This part closes the chassis opening behind a low-profile PCIe card and ties the card to the chassis.

Datum: x inward from the part's outer face, y up from the card's finger tips, z forward from the board's back face.

- Board: 1.57 mm thick, starts at x = 1.9. Two 3.2 mm holes at x = 9.4, y = 9.35 and 63.25.
- Room: at most 2.67 mm behind the board; components reach z = 16.04.
- Opening: narrower than the part's face, which has the standard width, z = -1.27 to 17.15.
- Chassis ledge: at y = 68.08, reaching 11.84 mm outward, z = 1.9 to 20.32. One 6-32 screw at 6.35 mm outward, z = 17.15.
- Chassis slit: takes a tongue 10.19 mm wide, centred at z = 7.94, ending at y = -11.12 and 0.8 to 0.9 mm thick.
- Load: the card is pulled out by this part with up to 50 N along y.
- Dry indoor air; 30,000 a year.

Everything here can be folded from one sheet: DC01 steel, 0.86 mm, nickel plated. A progressive die pierces, taps and bends it in one run, which pays at 30,000 a year.

Two tabs, 7.4 mm wide, fold in behind the board under its holes. Bare sheet would hold under two turns of M3 thread, so each hole is drawn into a 1 mm collar, giving 1.86 mm of thread. That stays inside the 2.67 mm.

A pull along y loads the tabs mostly edgewise, in their stiff direction. The ear is weaker. Pulled at its outer edge, it puts 50 N x 12.3 mm on the 18.42 x 0.86 mm face just under its fold. That is about 270 MPa and may yield, so the card should be pulled by the face.

The opposite edge folds in by 2.4 mm to stiffen the face, and clears the components by 0.25 mm. Reliefs beside these folds keep the sheet from tearing. The ear's notch is 4.42 mm wide and open at one side for the chassis screw.

CAD program (OpenSCAD, mm):

```openscad
// Bracket: x from its inner face, which lies at x = 0.86 in the brief's datum; y and z as in the brief.

$fn = 96;
eps = 0.01;

KEY_X = 57.15;
MOUNT_X = 7.5;
MOUNT_YS = [9.35, 63.25];
SHEET_T = 0.86;
BEND_R = 0.6;
BRACKET_X = KEY_X - 59.05 + SHEET_T;
BRACKET_L = 79.2;
BRACKET_W = 18.42;
EAR_Y = 68.08;
FACE_Z0 = -1.27;
TIP_Y = EAR_Y - BRACKET_L;
FACE_Z1 = FACE_Z0 + BRACKET_W;
TONGUE_W = 10.19;
TONGUE_L = 7.27;
TONGUE_R = 1.9;
KICK_L = 5.07;
KICK_ANGLE = 5;
SHOULDER = (BRACKET_W - TONGUE_W) / 2;
NECK_Y = TIP_Y + TONGUE_L;
KICK_Y = TIP_Y + KICK_L;
TONGUE_Z0 = FACE_Z0 + SHOULDER;
TONGUE_Z1 = FACE_Z1 - SHOULDER;
EAR_OFFSET = 3.17;
EAR_L = 11.84;
EAR_Z0 = FACE_Z0 + EAR_OFFSET;
EAR_Z1 = FACE_Z1 + EAR_OFFSET;
// for the chassis's 6-32 screw
NOTCH_OUT = 6.35;
NOTCH_W = 4.42;
NOTCH_R = 2.2;
EAR_HOLE_OUT = 9;
EAR_HOLE_Z = 5.5;
EAR_HOLE_D = 2;
// folded edge that stiffens the face
RIM_YS = [8.5, 61];
RIM_L = 2.4;
RIM_Z = FACE_Z1 - SHEET_T - BEND_R;
TAB_W = 7.4;
TAB_L = 12.3;
TAP_D = 3;
TAB_COLLAR_H = 1;
TAB_HOLE_X = MOUNT_X - BRACKET_X;
FOOT_YS = [MOUNT_YS[0] - TAB_W / 2, MOUNT_YS[1] + TAB_W / 2];
// reliefs beside the folds and round corners
RELIEF_W = 1.2;
RELIEF_PAST = 0.5;
RELIEF_R = 0.45;
EDGE_R = 1.3;

function arc(centre, r, start, sweep) =
    let (n = ceil($fn * abs(sweep) / 360))
    [for (i = [0:n]) let (a = start + sweep * i / n) centre + r * [cos(a), sin(a)]];

// An arc whose ends run on straight by eps, into the flat sheet.
function bend_arc(r, start, sweep) =
    let (end = start + sweep, lap = sign(sweep) * eps)
    concat(
        [r * [cos(start), sin(start)] - lap * [-sin(start), cos(start)]],
        arc([0, 0], r, start, sweep),
        [r * [cos(end), sin(end)] + lap * [-sin(end), cos(end)]]
    );

// Section of a bend in the sheet, about the bend's centre.
module bend_section(start, angle) {
    polygon(concat(
        bend_arc(BEND_R + SHEET_T, start, angle),
        bend_arc(BEND_R, start + angle, -angle)
    ));
}

function flat(p) = [p[0], p[1]];
function unit(v) = v / norm(v);

// Points of the corner at p, between its neighbours a and b.
function corner(a, p, b) =
    p[2] == 0 ? [flat(p)] :
    let (
        to_a = unit(flat(a) - flat(p)),
        to_b = unit(flat(b) - flat(p)),
        half = acos(to_a * to_b) / 2,
        centre = flat(p) + unit(to_a + to_b) * p[2] / sin(half),
        first = flat(p) + to_a * p[2] / tan(half) - centre,
        sweep = -sign(cross(to_a, to_b)) * (180 - 2 * half)
    )
    arc(centre, p[2], atan2(first[1], first[0]), sweep);

// An outline from [u, v, corner radius] points.
module rounded(points) {
    n = len(points);
    polygon([
        for (i = [0:n - 1])
            each corner(points[(i + n - 1) % n], points[i], points[(i + 1) % n])
    ]);
}

LOWER_EDGE = [
    [KICK_Y, TONGUE_Z0, 0],
    [NECK_Y, TONGUE_Z0, EDGE_R],
    [NECK_Y + SHOULDER, FACE_Z0, EDGE_R],
    [FOOT_YS[0] - RELIEF_W, FACE_Z0, RELIEF_R],
    [FOOT_YS[0] - RELIEF_W, BEND_R + RELIEF_PAST, RELIEF_R],
    [FOOT_YS[0], BEND_R + RELIEF_PAST, RELIEF_R],
    [FOOT_YS[0], BEND_R, 0]
];
CORNER_EDGE = [
    [FOOT_YS[1], BEND_R, 0],
    [FOOT_YS[1], EAR_Z0, RELIEF_R],
    [EAR_Y - BEND_R, EAR_Z0, 0]
];
RISER_EDGE = [
    [EAR_Y - BEND_R, EAR_Z1, 0],
    [RIM_YS[1] + RELIEF_W + EAR_OFFSET, EAR_Z1, EDGE_R],
    [RIM_YS[1] + RELIEF_W, FACE_Z1, EDGE_R],
    [RIM_YS[1] + RELIEF_W, RIM_Z - RELIEF_PAST, RELIEF_R],
    [RIM_YS[1], RIM_Z - RELIEF_PAST, RELIEF_R],
    [RIM_YS[1], RIM_Z, 0]
];
UPPER_EDGE = [
    [RIM_YS[0], RIM_Z, 0],
    [RIM_YS[0], RIM_Z - RELIEF_PAST, RELIEF_R],
    [RIM_YS[0] - RELIEF_W, RIM_Z - RELIEF_PAST, RELIEF_R],
    [RIM_YS[0] - RELIEF_W, FACE_Z1, RELIEF_R],
    [NECK_Y + SHOULDER, FACE_Z1, EDGE_R],
    [NECK_Y, TONGUE_Z1, EDGE_R],
    [KICK_Y, TONGUE_Z1, 0]
];
FOOT_EDGE = [
    [BEND_R, FOOT_YS[0], 0],
    [TAB_L, FOOT_YS[0], EDGE_R],
    [TAB_L, FOOT_YS[0] + TAB_W, EDGE_R],
    [RIM_L, FOOT_YS[0] + TAB_W, EDGE_R],
    [RIM_L, FOOT_YS[1] - TAB_W, EDGE_R],
    [TAB_L, FOOT_YS[1] - TAB_W, EDGE_R],
    [TAB_L, FOOT_YS[1], EDGE_R],
    [BEND_R, FOOT_YS[1], 0]
];
RIM_EDGE = [
    [BEND_R, RIM_YS[1], 0],
    [RIM_L, RIM_YS[1], RELIEF_R],
    [RIM_L, RIM_YS[0], RELIEF_R],
    [BEND_R, RIM_YS[0], 0]
];
EAR_EDGE = [
    [BEND_R, EAR_Z0, 0],
    [EAR_L, EAR_Z0, EDGE_R],
    [EAR_L, EAR_Z1, EDGE_R],
    [NOTCH_OUT + NOTCH_W / 2, EAR_Z1, RELIEF_R],
    [NOTCH_OUT + NOTCH_W / 2, FACE_Z1 - NOTCH_W / 2, NOTCH_R],
    [NOTCH_OUT - NOTCH_W / 2, FACE_Z1 - NOTCH_W / 2, NOTCH_R],
    [NOTCH_OUT - NOTCH_W / 2, EAR_Z1, RELIEF_R],
    [BEND_R, EAR_Z1, 0]
];
TIP_EDGE = [
    [0, TONGUE_Z1, 0],
    [KICK_L, TONGUE_Z1, TONGUE_R],
    [KICK_L, TONGUE_Z0, TONGUE_R],
    [0, TONGUE_Z0, 0]
];

outer = -SHEET_T - BEND_R; // centre line of the outward bends

module face() {
    translate([-SHEET_T, 0, 0])
        rotate([90, 0, 90])
            linear_extrude(SHEET_T)
                rounded(concat(LOWER_EDGE, CORNER_EDGE, RISER_EDGE, UPPER_EDGE));
}

module inward_flange(ys, z, start, edge, top) {
    translate([BEND_R, ys[1], z])
        rotate([90, 0, 0])
            linear_extrude(ys[1] - ys[0])
                bend_section(start, 90);
    translate([0, 0, top - SHEET_T])
        linear_extrude(SHEET_T)
            rounded(edge);
}

module ear() {
    translate([outer, EAR_Y - BEND_R, EAR_Z0])
        linear_extrude(EAR_Z1 - EAR_Z0)
            bend_section(0, 90);
    translate([-SHEET_T, EAR_Y, 0])
        rotate([90, 0, 180])
            linear_extrude(SHEET_T)
                difference() {
                    rounded(EAR_EDGE);
                    translate([EAR_HOLE_OUT, EAR_HOLE_Z])
                        circle(d = EAR_HOLE_D);
                }
}

module tongue() {
    translate([outer, KICK_Y, TONGUE_Z0])
        linear_extrude(TONGUE_W)
            bend_section(-KICK_ANGLE, KICK_ANGLE);
    translate([outer, KICK_Y, 0])
        rotate([0, 0, -KICK_ANGLE])
            translate([BEND_R + SHEET_T, 0, 0])
                rotate([90, 0, -90])
                    linear_extrude(SHEET_T)
                        rounded(TIP_EDGE);
}

module bracket() {
    difference() {
        union() {
            face();
            inward_flange(FOOT_YS, BEND_R, 180, FOOT_EDGE, 0);
            inward_flange(RIM_YS, RIM_Z, 90, RIM_EDGE, FACE_Z1);
            for (y = MOUNT_YS)
                translate([TAB_HOLE_X, y, -SHEET_T - TAB_COLLAR_H])
                    cylinder(d = TAP_D + SHEET_T, h = TAB_COLLAR_H + eps);
        }
        // extruded and tapped M3
        for (y = MOUNT_YS)
            translate([TAB_HOLE_X, y, 0])
                cylinder(d = TAP_D, h = 4 * TAB_COLLAR_H, center = true);
    }
    ear();
    tongue();
}

bracket();
```
